Under the round deck of a serving robot, two members running front to rear take the deck's load into the frame. This is that member, the same for left and right.

It lies across two cross bars of 20 mm slotted aluminium profile with 6 mm grooves. Their tops are at z = 266, their centrelines at y = ±90, and their grooves take M5 nuts. The deck's underside is at z = 297; at least 8 mm of the height between must stay free for a foam strip, 20 mm wide, glued on top of the member. On the right, a clip for a 5 mm charging lead hangs underneath near the middle, on an M4 screw.

Deck load and shell together put 40 N on each member, at worst in the middle. Twenty a year, for dry rooms.

This is a short beam with a flat top and a place for a clip below. I use the same 20 mm slotted profile as the bars it lies on, so there is no new stock to buy.

At 200 mm it ends flush with the outer faces of both bars. One 5.5 mm hole goes down through it 10 mm from each end, right over the middle of each bar, for an M5 screw into the bar's groove.

The top comes to z = 286 and leaves 11 mm for the foam. The groove below takes the clip's nut at any place, so the right and the left rail are alike.

With 40 N in the middle of a 180 mm span the moment is 1.8 N m. On a section modulus of about 700 mm³ that is under 3 MPa. The holes lie over the supports, where there is no bending.

The model, in CadQuery:

```python
"""Side rail, drawn along z: its end at z = 0 lies at the robot's y = 100. Here y points up on the robot, and y = 0 is the robot's z = 276."""

import math
import cadquery as cq

CLEAR = {2.5: 2.9, 3: 3.4, 4: 4.5, 5: 5.5}  # clearance holes, ISO 273 medium
BAR, BAR_R, GROOVE, LIP, POCKET, CORE, CORE_HOLE, WEB = 20, 1.5, 6.2, 1.6, 11, 7.8, 4.2, 1.5
FRAME_Y = 90


def profile_groove():
    """One groove of the profile, open toward +x."""
    face, lip, floor, slant = BAR / 2, BAR / 2 - LIP, CORE / 2, round(WEB / math.sqrt(2), 2)
    half = [(face, GROOVE / 2), (lip, GROOVE / 2), (lip, POCKET / 2), (POCKET / 2 + slant, POCKET / 2), (floor, floor - slant)]
    return [(x, -y) for x, y in half] + half[::-1]


RAIL_L = 2 * FRAME_Y + BAR
RAIL_HOLES = (BAR / 2, RAIL_L - BAR / 2)
length = RAIL_L
drilled = RAIL_HOLES
hole = CLEAR[5]

bar = (
    cq.Workplane("XY")
    .rect(BAR, BAR)
    .extrude(length)
    .edges("|Z")
    .fillet(BAR_R)
)

groove = cq.Workplane("XY").polyline(profile_groove()).close().extrude(length)
for i in range(4):
    bar = bar.cut(groove.rotate((0, 0, 0), (0, 0, 1), 90 * i))

bar = bar.cut(cq.Workplane("XY").circle(CORE_HOLE / 2).extrude(length))

bar = bar.cut(
    cq.Workplane("XZ")
    .pushPoints([(0, z) for z in drilled])
    .circle(hole / 2)
    .extrude(BAR, both=True)
)

result = bar
```
